- Last gear and output shaft of a small servo. Datum: its axis and the underside of its teeth (z 0, up toward the horn); mm.
- Driven by an 11-tooth pinion, module 0.5, shift +0.35, 20°, centres 10.5; ratio 31:11.
- The pinion's own wheel, Ø13.8, passes above from z 3.55. Another wheel on the pinion's axis, Ø13.6, passes below, z −3.1 to −2.1. Case wall 8.3 from the axis.
- Bearings 6 × 10 × 3: lower at z −1.75 to 1.25, its inner ring on a fixed post; upper at z 5.9 to 8.9, its outer ring in the case. 140 N each.
- Horn: 25-tooth Ø5.9 spline, full depth from z 9.8, tip at 13.4, M3 screw. The case ends at z 9.4.
- Sensor tongue: 1.64 thick, 3 wide, z 1.25 to 3.25, 0.4 off the axis, away from the pinion at mid-travel.
- Fixed stop groove: radius 5.8, 1.6 wide, z −3.3 to −2; centred on the side away from the pinion; stops at ±90°.
- Stall 0.94 N·m, 1,333°/s, constant reversals. 1,500 a year.

Stall puts 0.94 / 0.00775 = 121 N on the teeth. With a 3.3 mm face, about 244 MPa at the root calls for hardened steel. Stainless 420 also resists rust on the exposed spline. The piece is turned, hobbed, milled for spline, slot and stop lug, then hardened and ground.

The lower bearing's inner ring is fixed, so the gear holds the outer ring, in a 13.4 mm skirt just inside the tooth roots. This tucks the bearing up into the wheel. The stop lug hangs 1.3 mm under the skirt.

Above the teeth the shaft is 6.8 mm thick. The neighbouring wheel passes 3.6 mm from the axis, so there is 0.2 mm to spare. A shoulder stops 0.1 mm short of the upper bearing, so clamping the case can't load the bearings.

The sensor slot is 1.6 mm wide, narrower than the tongue, which springs in without play. It shares the tongue's offset, so the gear goes on one way only.

The part in FreeCAD (millimetres):

```python
"""Output gear, built from the brief's datum.

The heights named below, such as TIP, are from the underside of the case; GEAR_3_Z, 17.4, is the brief's z 0.
"""

import math
import FreeCAD as App
import Part
from FreeCAD import Vector

TIP = 30.8
PRESS = 0.01
FLOAT = 0.1
SEAT_PLAY = 0.005
EDGE = 0.15
PRESSURE_ANGLE = 20
OUTPUT_WHEEL = (0.5, 31, -0.35)  # module, teeth, shift
FACE_1, FACE_2, FACE_3, FACE_4 = 1, 1.4, 2, 3.3
THINNING = 0.01  # backlash cut into each gear
GEAR_GAP = 0.35
OUTPUT_GAP = 0.25
FLANGE_T = 0.4
NEST_H = 0.2


def polar(r, degrees):
    return Vector(r * math.cos(math.radians(degrees)), r * math.sin(math.radians(degrees)), 0)


DECK = 14.1  # the case's floor under the gears
PINION_1_Z = DECK + FLANGE_T
WHEEL_1_Z = PINION_1_Z - NEST_H
WHEEL_2_Z = WHEEL_1_Z + FACE_1 + GEAR_GAP
GEAR_3_Z = WHEEL_2_Z + FACE_2 + GEAR_GAP
WHEEL_3_Z = GEAR_3_Z + FACE_4 + OUTPUT_GAP
GEAR_TOP = WHEEL_3_Z + FACE_3
LARGE_BORE, LARGE_SEAT_D, LARGE_WIDTH = 6, 10, 3
OUTPUT_JOURNAL = LARGE_BORE - SEAT_PLAY
UPPER_Z, LOWER_Z = GEAR_TOP + GEAR_GAP, WHEEL_2_Z
POST_TOP = LOWER_Z + LARGE_WIDTH
SHAFT_SHOULDER = UPPER_Z - FLOAT  # the case screws can't clamp the bearings
SPLINE_TEETH, SPLINE_D, SPLINE_NOSE, SPLINE_NOSE_H = 25, 5.9, 4.9, 0.8  # Futaba 25T horn spline
SPLINE_DEPTH, SPLINE_RUN_OUT, JOURNAL_TOP = 0.3, 0.9, 26.3  # milled 90 degree grooves, which fade out over 0.9 toward the journal
HORN_D, HORN_PITCH, HORN_THREAD, HORN_DRILL = 3, 0.5, 5, 6.5  # M3 horn screw
SHAFT_D = 6.8
RING_RELIEF = 8.4
SKIRT_D = 13.4
KEY_Z = POST_TOP + 0.2
STOP_R, STOP_W, STOP_H, STOP_ARC = 5.8, 1.2, 1.3, 20  # stop lug under the skirt
KEY_SLOT_W = 1.6
KEY_SLOT_L = 4.2
TONGUE_H = 2
KEY_OFFSET = 0.4  # both lie off the axis, so that they go together one way only


def peg(d, z0, z1):
    return Part.makeCylinder(d / 2, z1 - z0, Vector(0, 0, z0))


def layer(plan, z0, z1):
    return plan.translated(Vector(0, 0, z0)).extrude(Vector(0, 0, z1 - z0))


def arc(a, b, c):
    return Part.Arc(a, b, c).toShape()


def line(a, b):
    return Part.LineSegment(a, b).toShape()


def lug_plan():
    reach, r = STOP_ARC / 2, STOP_W / 2
    inner, outer = STOP_R - r, STOP_R + r
    return Part.Face(Part.Wire([
        arc(polar(outer, -reach), polar(outer, 0), polar(outer, reach)),
        arc(polar(outer, reach), polar(STOP_R, reach) + polar(r, reach + 90), polar(inner, reach)),
        arc(polar(inner, reach), polar(inner, 0), polar(inner, -reach)),
        arc(polar(inner, -reach), polar(STOP_R, -reach) + polar(r, -reach - 90), polar(outer, -reach)),
    ]))


def key_slot_plan():
    r = KEY_SLOT_W / 2
    left, right = KEY_OFFSET - r, KEY_OFFSET + r
    end = KEY_SLOT_L / 2
    y = end - r
    return Part.Face(Part.Wire([
        line(Vector(right, -y, 0), Vector(right, y, 0)),
        arc(Vector(right, y, 0), Vector(KEY_OFFSET, end, 0), Vector(left, y, 0)),
        line(Vector(left, y, 0), Vector(left, -y, 0)),
        arc(Vector(left, -y, 0), Vector(KEY_OFFSET, -end, 0), Vector(right, -y, 0)),
    ]))


def tooth_plan(module, teeth, shift):
    """Involute teeth, the first on +x."""
    pressure = math.radians(PRESSURE_ANGLE)
    pitch_r = module * teeth / 2
    base_r, root_r = pitch_r * math.cos(pressure), pitch_r - module * (1.25 - shift)
    tip_r = module * (teeth + 2 + 2 * shift) / 2
    thickness = math.pi / 2 + 2 * shift * math.tan(pressure) - THINNING / module

    def flank(r, tooth, side):
        roll = math.acos(min(base_r / r, 1))
        half = thickness / teeth + math.tan(pressure) - pressure - math.tan(roll) + roll
        return polar(r, 360 * tooth / teeth + side * math.degrees(half))

    foot_r = max(base_r, root_r)
    mid_r = (3 * foot_r + 2 * tip_r) / 5
    edges = []
    for tooth in range(teeth):
        if root_r < base_r:
            edges.append(line(flank(root_r, tooth, -1), flank(foot_r, tooth, -1)))
        edges.append(arc(flank(foot_r, tooth, -1), flank(mid_r, tooth, -1), flank(tip_r, tooth, -1)))
        edges.append(arc(flank(tip_r, tooth, -1), polar(tip_r, 360 * tooth / teeth), flank(tip_r, tooth, 1)))
        edges.append(arc(flank(tip_r, tooth, 1), flank(mid_r, tooth, 1), flank(foot_r, tooth, 1)))
        if root_r < base_r:
            edges.append(line(flank(foot_r, tooth, 1), flank(root_r, tooth, 1)))
        following = (tooth + 1) % teeth
        edges.append(arc(flank(root_r, tooth, 1), polar(root_r, 360 * (tooth + 0.5) / teeth), flank(root_r, following, -1)))
    return Part.Face(Part.Wire(edges))


def spline_groove():
    """A vee along z that ends in a point at the journal."""
    root, full, tip = SPLINE_D / 2 - SPLINE_DEPTH, JOURNAL_TOP + SPLINE_RUN_OUT - GEAR_3_Z, TIP - GEAR_3_Z
    flank = SPLINE_DEPTH + PRESS
    a, b, c = [Vector(root, 0, full), Vector(root + flank, -flank, full), Vector(root + flank, flank, full)]
    up = Vector(0, 0, tip - full)
    point = Vector(root + flank, 0, full - SPLINE_RUN_OUT)
    outlines = [
        (a + up, b + up, c + up),
        (a, b, b + up, a + up),
        (a, a + up, c + up, c),
        (point, c, c + up, b + up, b),
        (a, point, b),
        (a, c, point),
    ]
    faces = [Part.Face(Part.makePolygon(list(o) + [o[0]])) for o in outlines]
    return Part.Solid(Part.Shell(faces))


skirt, seat_top, key_z = LOWER_Z - GEAR_3_Z, POST_TOP - GEAR_3_Z, KEY_Z - GEAR_3_Z
shoulder, spline, tip = SHAFT_SHOULDER - GEAR_3_Z, JOURNAL_TOP - GEAR_3_Z, TIP - GEAR_3_Z
groove = spline_groove()
drill_d = HORN_D - HORN_PITCH
profile = [
    (0, FACE_4),
    (SHAFT_D / 2, FACE_4),
    (SHAFT_D / 2, shoulder),
    (OUTPUT_JOURNAL / 2, shoulder),
    (OUTPUT_JOURNAL / 2, spline - (OUTPUT_JOURNAL - SPLINE_D) / 2),
    (SPLINE_D / 2, spline),
    (SPLINE_D / 2, tip - SPLINE_NOSE_H),
    (SPLINE_NOSE / 2, tip),
    # thread for the horn screw
    (HORN_D / 2 + EDGE, tip),
    (HORN_D / 2, tip - EDGE),
    (HORN_D / 2, tip - HORN_THREAD),
    (drill_d / 2, tip - HORN_THREAD),
    (drill_d / 2, tip - HORN_DRILL),
    (0, tip - HORN_DRILL),
    (0, FACE_4),
]
shaft = Part.Face(Part.makePolygon([Vector(r, 0, z) for r, z in profile]))
shaft = shaft.revolve(Vector(0, 0, 0), Vector(0, 0, 1), 360)
shaft = shaft.cut([groove.rotated(Vector(0, 0, 0), Vector(0, 0, 1), 360 * i / SPLINE_TEETH)
                   for i in range(SPLINE_TEETH)])

gear = layer(tooth_plan(*OUTPUT_WHEEL), 0, FACE_4)
# skirt with the seat of the lower bearing, stop lug, slot for the potentiometer's tongue
gear = gear.fuse(peg(SKIRT_D, skirt, 0)).removeSplitter()
gear = gear.cut(peg(LARGE_SEAT_D, skirt, seat_top))
gear = gear.cut(peg(RING_RELIEF, skirt, key_z))
gear = gear.cut(Part.makeCone(LARGE_SEAT_D / 2 + EDGE, LARGE_SEAT_D / 2, EDGE, Vector(0, 0, skirt)))
gear = gear.fuse(layer(lug_plan(), skirt - STOP_H, skirt))
gear = gear.fuse(shaft).removeSplitter()
gear = gear.cut(layer(key_slot_plan(), key_z, key_z + TONGUE_H))

result = gear
Part.show(result)
```
